- One for each pole of a 600 V switch: it surrounds the fixed contact, holds the steel plates that split the arc, and leads the gas out at the line end.
- Datum: the blade's turning axis. The bay's floor is 34 mm below, its cover 46 above.
- Bay: 37.6 mm wide at the floor and 28.4 long, between ribs that reach 5 to 6 mm in from each side. It starts 31 mm from the axis, toward the line. A wall shuts its line end up to 9 mm above the axis, and the gas leaves over that.
- The fixed contact, 26 mm wide near its foot, stands on the floor inside the case. A blade 3 mm thick swings in from the load side, through the plates' notches.
- Four plates, 31.8 x 25.4 x 1.5 mm, go in from the line side. Undersides 12, 18, 24 and 30 mm above the axis.
- Brief arcs, hot gas.
- 6,000 a year.

Blade and gas both need a way straight through, so the case is a tunnel: open at both ends and below, closed above by a 5 mm roof. BMC stands the arc's heat without melting, and it is compression moulded.

Outside it is 37.2 wide, 28 long and 79.9 high, which leaves 0.4 mm in the bay's width and length and 0.1 under the cover. The channel is 27 mm wide at the line end and just clears the 26 mm contact.

Four pairs of grooves, 2.1 mm high and 32.6 across, hold the 1.5 mm plates by their edges. They stop 3 mm short of the load side, so the plates can't slide out toward the blade; at the other end the bay's ribs keep them in. The wall behind the grooves is 2.3 mm.

Channel, grooves and outside all taper 0.6° from the line end, so one core forms the inside and draws out that way.

The model, in CadQuery:

```python
"""Chute case. The blade's turning axis is at x = -82, y = 120; y runs up to the cover, x toward the load side."""

import cadquery as cq

SHEET = 1.5
PLAY, DRAFT = 0.3, 0.6
DECK_Y = 86
TOP_Y = 166
CHUTE_X, ARC_PLATES = (-141, -113), [132 + 6 * k for k in range(4)]

x0, x1 = CHUTE_X
case = (
    cq.Workplane("YZ", origin=(x0, 0, 0))
    .moveTo((DECK_Y + TOP_Y - 0.1) / 2, 0)
    .rect(TOP_Y - 0.1 - DECK_Y, 2 * 18.6)
    .extrude(x1 - x0, taper=DRAFT)
    .moveTo((DECK_Y + TOP_Y) / 2 - 5, 0)
    .rect(TOP_Y - DECK_Y, 2 * 13.5)
    .cutBlind(x1 - x0, taper=DRAFT)
    .pushPoints([(y + SHEET / 2, 0) for y in ARC_PLATES])
    .rect(SHEET + 2 * PLAY, 2 * 16.3)
    .cutBlind(x1 - 3 - x0, taper=DRAFT)
)

result = case
```
